The battery of an indoor rover lies flat on a 4 mm ABS deck. Straps hold it down, but it can still creep lengthwise under them when the rover brakes or hits a wall. We want something at each end to stop that.

The pack is 34 mm wide, 24 mm high and 180 g, with edges rounded to 2 mm. Its leads leave one end 20 mm above the deck and bend down 7 mm or more from that end, so keep below and inside them. Leave about 0.5 mm to the pack, as packs vary. You may cut the deck, but nothing may stick out underneath.

Assume 18 N along the pack, which is a 10 g knock. The stop never needs to come off. Quantity: 400 a year, without moulds.

A stop has to resist 18 N near the deck and cost almost nothing. A small upright laser-cut from 4 mm ABS does that, and the same plastic as the deck means it can be cemented in.

It is 30 mm wide, just inside the pack's width, and 10 mm high. That reaches well above the pack's 2 mm rounded edge and stays far below the leads at 20 mm. Its top corners are rounded to 3 mm, so they do not catch wires.

A tab 20 mm wide and 4 mm deep fills a slot in the deck and ends flush underneath. The slot takes the push, and the cement only keeps the stop from lifting out. With all 18 N at the very top, the tab's root sees 18 × 10 / 53 mm³ = 3.4 MPa. Its lower corners have 1 mm chamfers to start it in the slot.

The part in FreeCAD (millimetres):

```python
"""Pack stop. Its shoulders on y = 0; y is up."""

import FreeCAD as App
import Part
from FreeCAD import Vector

DECK_T = 4
TAB_LEAD = 1
STOP_W = 30
STOP_H = 10
STOP_TAB = 20

outline = Part.makePolygon([
    Vector(-STOP_W / 2, STOP_H, 0),
    Vector(-STOP_W / 2, 0, 0),
    Vector(-STOP_TAB / 2, 0, 0),
    Vector(-STOP_TAB / 2, -DECK_T + TAB_LEAD, 0),
    Vector(-STOP_TAB / 2 + TAB_LEAD, -DECK_T, 0),
    Vector(STOP_TAB / 2 - TAB_LEAD, -DECK_T, 0),
    Vector(STOP_TAB / 2, -DECK_T + TAB_LEAD, 0),
    Vector(STOP_TAB / 2, 0, 0),
    Vector(STOP_W / 2, 0, 0),
    Vector(STOP_W / 2, STOP_H, 0),
    Vector(-STOP_W / 2, STOP_H, 0),
])
stop = Part.Face(outline).extrude(Vector(0, 0, DECK_T))

# the two upright edges at the top corners
corners = [e for e in stop.Edges
           if e.CenterOfMass.y > STOP_H - 0.01 and e.BoundBox.ZLength > DECK_T / 2]
stop = stop.makeFillet(3, corners)

result = stop
Part.show(result)
```
